Long drive shaft inside a robot's forearm, 1,000 a year. It runs inside a hollow shaft 875 mm long with a 13 mm bore. Zero is that shaft's rear end, and forward is positive.

At each end of the hollow shaft sits a sintered bush, 10 mm bore, 9 mm deep in the tube. Behind it a gear wheel with a 10 mm keyed bore fills -1 to -19 and must be held from sliding off backward; a lid lies at -26. In front, a bevel pinion with a 10 mm bore reaches to 896 and has a 3 mm pin hole across it at 885.4.

Torque is 4.4 N m at peak, in both directions, at up to 550 rpm. The two shafts turn independently. Grease reaches only the ends.

The bushes want a hard, smooth 10 mm journal at both ends, so I buy ground, hardened shafting and only face it, groove it, cut the keyseat and drill it. Nothing has to be ground here.

It is 918 mm long, from -23 to 895, just inside lid and pinion. At 4.4 N m the shear stress in the plain shaft is 22 MPa. Whirling matters more in a rod this slim: over the 866 mm between bushes the first critical speed is about 1,600 rpm, three times the running speed. It sags about 0.4 mm, and the tube leaves 1.5.

At the rear a 3 mm key, 14 mm long, drives the wheel, and a circlip in a 9.6 mm groove holds it on. A 3 mm cross hole takes the pinion's pin.

The weak point is twist, nearly 3° at peak torque. A thicker shaft would need larger bushes and a larger tube.

The model, in build123d:

```python
"""Turn shaft. z points forward; the hollow shaft's rear end, the brief's zero, lies at z = -173."""

from build123d import *

FOREARM_L = 850
EDGE = 0.5  # lead-in on bores and shoulders
TURN_SHAFT_X = (-196, 722)
WRIST_SPURS = (1.25, 72, 40, 17)  # module, wheel, idler, pinion


def centres(stage):
    return stage[0] * (stage[1] + stage[2]) / 2


def outline(points, plane=Plane.XY):
    """A polygon; a third number rounds that corner."""
    with BuildSketch(plane) as sketch:
        with BuildLine():
            Polyline(*[p[:2] for p in points], close=True)
        make_face()
        for x, y, r in (p for p in points if len(p) > 2 and p[2]):
            fillet(sketch.vertices().sort_by_distance((x, y, 0))[0], r)
    return sketch.sketch


def half_section(points, edge=EDGE):
    """The section of a round piece from (diameter, z) or (diameter, z, radius); square outside corners are chamfered."""
    flat = [Vector(p[0] / 2, p[1]) for p in points]
    sense = sum(a.cross(b).Z for a, b in zip(flat, flat[1:] + flat[:1]))
    corners = []
    for given, before, here, after in zip(points, flat[-1:] + flat, flat, flat[1:] + flat[:1]):
        a, b = here - before, after - here
        if edge and len(given) == 2 and here.X and abs(a.dot(b)) < 1e-6 and a.cross(b).Z * sense > 0 and min(a.length, b.length) > 1.9 * edge:
            corners += [tuple(here - a.normalized() * edge)[:2], tuple(here + b.normalized() * edge)[:2]]
        else:
            corners.append((here.X, here.Y, *given[2:]))
    return outline(corners, Plane.XZ)


def stepped(start, *steps, bore=0, edge=EDGE):
    """The section of a stepped shaft or ring: each step is (diameter, where it ends); the bore is one diameter, or such steps."""
    def run(rows):
        return [p for (d, z), before in zip(rows, [start] + [r[1] for r in rows]) for p in ((d, before), (d, z))]
    return half_section(run(steps) + run(bore if isinstance(bore, list) else [(bore, steps[-1][1])])[::-1], edge)


def stud(section, plane, points, mode):
    """Adds or cuts a round feature at each point of the plane."""
    body = Solid.revolve(section.face(), 360, Axis.Z)
    add([plane.location * Pos(*p) * body for p in points], mode=mode)


def bore(points, face, *steps, plane=Plane.XY, lead=0):
    """Stepped holes from the face: each step is (diameter, where it ends)."""
    way, d = (1 if steps[0][1] > face else -1), steps[0][0]
    rows = [(0, face), (d + 2 * lead, face)] + [(d, face + way * lead)] * bool(lead)
    for (d, z), following in zip(steps, [s[0] for s in steps[1:]] + [0]):
        rows += [(d, z), (following, z)]
    stud(half_section(rows, 0), plane, points, Mode.SUBTRACT)


KEYS = {3: (3, 1.8, 1.4), 4: (4, 2.5, 1.8), 5: (5, 3, 2.3), 6: (6, 3.5, 2.8), 8: (7, 4, 3.3)}  # DIN 6885: height, depth in shaft, depth in hub


def key_place(d, width, z):
    """The middle of a keyway's floor, on the +y side of a shaft."""
    return Plane((0, d / 2 - KEYS[width][1], z), (0, 0, 1), (0, 1, 0))


def keyseat(d, width, length, z):
    with BuildSketch(key_place(d, width, z)) as slot:
        SlotOverall(length, width)
    extrude(slot.sketch, KEYS[width][1] + 0.1, mode=Mode.SUBTRACT)


def cross_hole(d, z):
    """A pin hole along y."""
    bore([(0, z)], 20, (d, -20), plane=Plane.XZ)


IDLER_X = -centres(WRIST_SPURS)
CROSS_X = IDLER_X - centres((WRIST_SPURS[0], *WRIST_SPURS[2:]))
TURN_KEY_X = TURN_SHAFT_X[0] + 14
BEVEL_PINS = (55, 32)  # pin holes, from the axis of the gears that the bevel pinions drive: in the hollow shaft's pinion, in this shaft's
UP = (0, 0, 1)


def point(frame, *at):
    return list((frame * Pos(*at or (0, 0, 0))).position)


def heading(frame, way=UP):
    return (frame * Pos(*way)).position - frame.position


def run(link, frame, *stations, aside=0):
    """Points of a cable: each station is a place, a heading and, where cables lie side by side, the way across them."""
    return [[link, point(frame, *(Vector(at) + Vector(*side).normalized() * aside if side else at)), list(heading(frame, along).normalized())] for at, along, *side in stations]


rear, front = TURN_SHAFT_X
with BuildPart() as shaft:
    revolve(stepped(rear, (10, rear + 2.9), (9.6, rear + 4), (10, front)), Axis.Z)  # groove to DIN 471, 10 x 1
    keyseat(10, 3, 14, TURN_KEY_X)
    cross_hole(3, FOREARM_L + CROSS_X - BEVEL_PINS[1])

result = shaft.part
```
